This part closes the open end of a strain wave reducer in a robot arm's elbow and keeps its grease in at any attitude. The reducer's end face is a flat ring from 61.9 to 88 mm diameter, with four M3 threads, 6 mm deep, on a 76 mm circle. Inside it the input turns at up to 4,300 rpm, and the head of its centre screw ends 10 mm below the face. A fitter must reach that screw when the motor is changed. We need 400 a year.

The cap has to seal, come off easily and stay clear of the spinning screw head. A flat disc of 88 mm, as wide as the reducer, does it. At 3 mm it is thick enough to hold an O-ring groove 1.2 mm deep with 1.8 mm left above it.

The groove runs from 66 to 70 mm diameter, between the reducer's bore and the screws, so grease can't reach the screw holes. Four 3.4 mm holes on the 76 mm circle leave 1.3 mm between hole and groove.

A 2 mm spigot, chamfered 0.5 mm, enters the 61.9 mm bore with a small gap and centres the cap while the O-ring is still loose. It stays 8 mm off the screw head.

I turn it in 6061 from a sawn slice, then groove and drill it on the mill. A sheet lid would have neither groove nor spigot.

The part in CadQuery (millimetres):

```python
"""J3 reducer cap."""

import cadquery as cq

GROOVE_WIDTH = 2
GROOVE_DEPTH = 1.2
LEAD_IN = 0.5
CLEARANCE = {3: 3.4, 4: 4.5, 5: 5.5, 6: 6.6}
SIZE = 25
BODY = 88
SPIGOT = 2
RUNNING_GAP = 0.1
FLEX_WALL = 0.8
CAP_T = 3

flex_r = SIZE * 1.27  # a unit's size is its pitch circle in tenths of an inch
cap_pcd = round(flex_r + BODY / 2)
spigot = round(flex_r - FLEX_WALL - RUNNING_GAP, 1)
output_o_ring_d = round(2 * flex_r + 3)

cap_profile = [
    (0, -SPIGOT),
    (spigot - LEAD_IN, -SPIGOT),
    (spigot, LEAD_IN - SPIGOT),
    (spigot, 0),
    (BODY / 2, 0),
    (BODY / 2, CAP_T),
    (0, CAP_T),
]

o_ring_groove = (
    cq.Workplane("XY")
    .circle(output_o_ring_d / 2 + GROOVE_WIDTH)
    .circle(output_o_ring_d / 2)
    .extrude(GROOVE_DEPTH)
)

cap = (
    cq.Workplane("XZ")
    .polyline(cap_profile)
    .close()
    .revolve(360, (0, 0, 0), (0, 1, 0))
    .cut(o_ring_groove)
    .faces(">Z")
    .workplane(origin=(0, 0, CAP_T))
    .polarArray(cap_pcd / 2, 45, 360, 4)
    .hole(CLEARANCE[3])
)

result = cap
```
